The rear half of a toy's radio handset. Here x is measured from the middle, z up from the table and y back from the front face, in mm. It meets the front shell at y 12, on an outline 109 wide from z 4.5 to 90, with screw bosses at x ±42, z 78 and ±39, 15.7. It holds two AA cells, each 14.5 x 50.5 at most, behind a hatch whose two screws, at ±32.3, 19, must stay captive by washers of 4.8. A circuit board 1.6 thick has its front at y 19, is screwed on at ±12, 64 and has 4 mm holes at 30.3, 42.9; 30.3, 61.1; -21.2, 52 and -39.4, 52. In line with these, the sticks' 3 mm trunnions lie in open seats in the front shell, centred at y 5, and must be kept there. Thumbs press buttons at ±34, 26.5. An aerial with a 3 mm neck and two keys with necks 3.1 mm square sit in the top seam and are glued, the aerial to this half and the keys to the front shell. This half may reach y 40. 50,000 a year.

This half does most of the holding, so that the front can stay a clean face. It is black ABS with 2 mm walls, and all its posts point forward, along the mould's pull.

The cells lie across the bottom in a bay with 1.5 mm walls. Under them the bay's wall and the case's are one, 3 mm thick, which cools more slowly than the rest. The cells set the depth: the back is at y 31. The hatch screws go through recesses 3 mm deep, which give their washers room to ride. The washers can't pass the hatch's holes, so the screws stay on the hatch.

Four slim posts pass through the board's holes and end at y 6.6, 0.1 mm behind the trunnions. Closing the case therefore locks both sticks, with no caps or extra screws. Two bosses carry the board at y 20.6, and small pillars stand behind it near the buttons, so a hard thumb doesn't bend it.

The case screws enter from behind through deep 5.2 mm wells and clamp at the seam. Half seats in the seam place aerial and keys. With the front's they make holes 3.2 mm square, 0.1 to 0.2 mm too wide to grip the necks, so it is the glue that must keep these small parts on. Two feet reach down to the table at z 0.

CAD program (CadQuery, mm):

```python
"""Handset back."""

import math
import cadquery as cq

WALL, THIN, DRAFT = 2, 1.5, 0.8
PILOT, CLEAR, BOSS = 1.8, 2.5, 5  # for thread-forming screws of 2.3
KEEPER_D = 4.8
KEEPER_ROOM = 3
BOARD_THICK = 1.6
HANDSET_SEAM, HANDSET_BACK, HANDSET_BOARD_Y = 12, 31, 19
STICK = (30.3, 52)
STICK_Y = 5
BUTTON = (34, 26.5)
DIALS = [(44, 38), (19.5, 8.75)]
HANDSET_SCREWS, HANDSET_BOARD_SCREW, HATCH_SCREW = [(42, 78), (39, 15.7)], (12, 64), (32.3, 19)
AA_Z, AA_Y, AA_BAY = (15.2, 30.2), 21.8, (-27.5, 27.5, 7.7, 37.7)  # for two AA cells


def polar(centre, radius, angle):
    return centre[0] + radius * math.cos(math.radians(angle)), centre[1] + radius * math.sin(math.radians(angle))


SIDES = (1, -1)  # right, left


def twins(*points):
    return [(side * x, z) for x, z in points for side in SIDES]


def corners(outline):
    """Each corner with the directions of the edges before and after it, and its radius."""
    points = [cq.Vector(*corner[:2]) for corner in outline]
    for k, (point, corner) in enumerate(zip(points, outline)):
        before = (point - points[k - 1]).normalized()
        after = (points[(k + 1) % len(points)] - point).normalized()
        yield point, before, after, corner[2] if len(corner) > 2 else 0


def inset(outline, by):
    hand = math.copysign(1, sum(a[0] * b[1] - a[1] * b[0] for a, b in zip(outline, outline[1:] + outline[:1])))
    moved = []
    for point, before, after, r in corners(outline):
        point = point + cq.Vector(0, 0, hand).cross(before + after) * (by / (1 + before.dot(after)))
        moved.append((point.x, point.y, r and max(r - by * math.copysign(1, hand * before.cross(after).z), 0.15)))
    return moved


def side_plane(level):
    """The (x, z) plane at that y."""
    return cq.Workplane("XZ", origin=(0, level, 0))


def sketch(outline, level):
    """The outline as a closed wire of lines and arcs at that level."""
    path = side_plane(level)
    for k, (point, before, after, r) in enumerate(corners(outline)):
        half = math.acos(max(-1, min(1, before.dot(after)))) / 2
        room = 0.49 * min(math.dist(outline[k][:2], outline[j % len(outline)][:2]) for j in (k - 1, k + 1))
        reach = min(r * math.tan(half), room)
        start = point - before * reach
        path = path.lineTo(start.x, start.y) if k else path.moveTo(start.x, start.y)
        if r:
            middle = point + (after - before).normalized() * (reach * math.tan(half / 2))
            end = point + after * reach
            path = path.threePointArc((middle.x, middle.y), (end.x, end.y))
    return path.close().val()


def crown(outline, start, end, edge):
    """A drafted extrusion whose far edge is rounded off over edge."""
    lean = (end - start - edge) * math.tan(math.radians(DRAFT))
    steps = [(edge, 0), (0.3 * edge, 0.3 * edge), (0, edge)]
    sections = [sketch(outline, start)] + [sketch(inset(outline, lean + by), end - back) for back, by in steps]
    return cq.Workplane(obj=cq.Solid.makeLoft(sections, True))


def draw_in(start, end):
    return abs(end - start) * math.tan(math.radians(DRAFT))


def posts(start, end, d, points, by=None):
    """Round posts from level start to level end, drawn in there by the draft or by a given amount."""
    by = draw_in(start, end) if by is None else by
    way = cq.Vector(0, math.copysign(1, end - start), 0)
    return cq.Workplane("XZ").newObject(
        [cq.Solid.makeCone(d / 2, d / 2 - by, abs(end - start), cq.Vector(x, start, z), way) for x, z in points]
    )


def blocks(start, end, wide, high, points, by=None):
    """Rectangular blocks about their centres, drawn in like the posts."""
    by = draw_in(start, end) if by is None else by
    block = (
        side_plane(start)
        .rect(wide, high)
        .workplane(offset=start - end)
        .rect(wide - 2 * by, high - 2 * by)
        .loft(ruled=True)
        .val()
    )
    return cq.Workplane("XZ").newObject([block.moved(cq.Location(cq.Vector(x, 0, z))) for x, z in points])


def holes(start, end, d, points):
    return side_plane(start).pushPoints(points).circle(d / 2).extrude(start - end)


HALF = [(37.5, 4.5, 3), (48.5, 13.5, 3), (54.7, 31.5, 2), (51.7, 44), (51.7, 53), (48, 60), (47.7, 69), (50.8, 74), (50, 80.5), (44, 87), (32.5, 90), (26, 85.5), (17.6, 83.5, 8), (10.3, 87.5)]
HANDSET = HALF + [(-corner[0], *corner[1:]) for corner in reversed(HALF)]
KEY_AT = (38, 88.3)
KEY_TILT = 14.6
STICK_AXES = [(STICK, 90), ((-STICK[0], STICK[1]), 0)]  # centre, and the bearing of its trunnions
STICK_POSTS = [polar(at, side * 9.1, angle) for at, angle in STICK_AXES for side in SIDES]

x0, x1, z0, z1 = AA_BAY
bay_wide, bay_high, bay_at = x1 - x0, z1 - z0, [((x0 + x1) / 2, (z0 + z1) / 2)]
screws, hatch_screws, board_screws = twins(*HANDSET_SCREWS), twins(HATCH_SCREW), twins(HANDSET_BOARD_SCREW)
board_back = HANDSET_BOARD_Y + BOARD_THICK

shell = crown(HANDSET, HANDSET_SEAM, HANDSET_BACK, 2.2)
shell = shell.cut(crown(inset(HANDSET, WALL), HANDSET_SEAM, HANDSET_BACK - WALL, 1.2))
shell = shell.union(blocks(HANDSET_SEAM + 6, HANDSET_BACK - 2.5, 2.6, 6, twins((DIALS[1][0], 3)), by=0.1))  # feet

# battery bay
shell = (
    shell.union(blocks(HANDSET_BACK - 0.5, 12.8, bay_wide + 3.4, bay_high + 3.4, bay_at))
    .cut(blocks(HANDSET_BACK, AA_Y - 7.3, bay_wide + 0.4, bay_high + 0.4, bay_at, by=0.15))
    .cut(side_plane(12).pushPoints([(x0 + 0.55, z) for z in AA_Z]).rect(1.3, 3).extrude(-3))  # for the contacts' tags
)

# hatch and case screws
shell = (
    shell.union(posts(HANDSET_BACK - 1, HANDSET_BACK - KEEPER_ROOM - THIN, KEEPER_D + 3.4, hatch_screws))
    .union(posts(HANDSET_BACK - 1, 22, BOSS, hatch_screws))
    .union(posts(HANDSET_BACK - 1, HANDSET_SEAM, 7.6, screws))
    .cut(posts(HANDSET_BACK, HANDSET_BACK - KEEPER_ROOM, KEEPER_D + 0.5, hatch_screws))
    .cut(holes(HANDSET_BACK, 21, PILOT, hatch_screws))
    .cut(posts(HANDSET_BACK, HANDSET_SEAM + WALL, 5.2, screws))
    .cut(holes(11, 15, CLEAR, screws))
)

# screw bosses for the board, cored down to just above their feet
foot = HANDSET_BACK - 1.5
core_end = foot - 0.5
shell = shell.union(posts(foot, board_back, BOSS + (foot - board_back) * 0.02, board_screws))
shell = shell.cut(posts(board_back, core_end, PILOT + 0.06, board_screws, by=0.011 * (core_end - board_back)))

# supports for the sticks and the board
shell = (
    shell.union(posts(HANDSET_BACK - 1, STICK_Y + 1.6, 3.6, STICK_POSTS, by=0.22))
    .union(blocks(HANDSET_BACK - 1, board_back, 1.8, 3, twins(BUTTON)))
    .union(blocks(HANDSET_BACK - 1, board_back, 3, 1.8, twins((36, 64))))
)

# half seats in the seam, for the aerial and the shoulder keys
aerial = side_plane(HANDSET_SEAM).center(0, 87).rect(3.2, 6).extrude(-1.6)
key = (
    side_plane(HANDSET_SEAM)
    .transformed(offset=(*KEY_AT, 0), rotate=(0, 0, -KEY_TILT))
    .rect(3.2, 7)
    .extrude(-1.6)
)
shell = shell.cut(aerial).cut(key).cut(key.mirror("YZ"))

result = shell
```
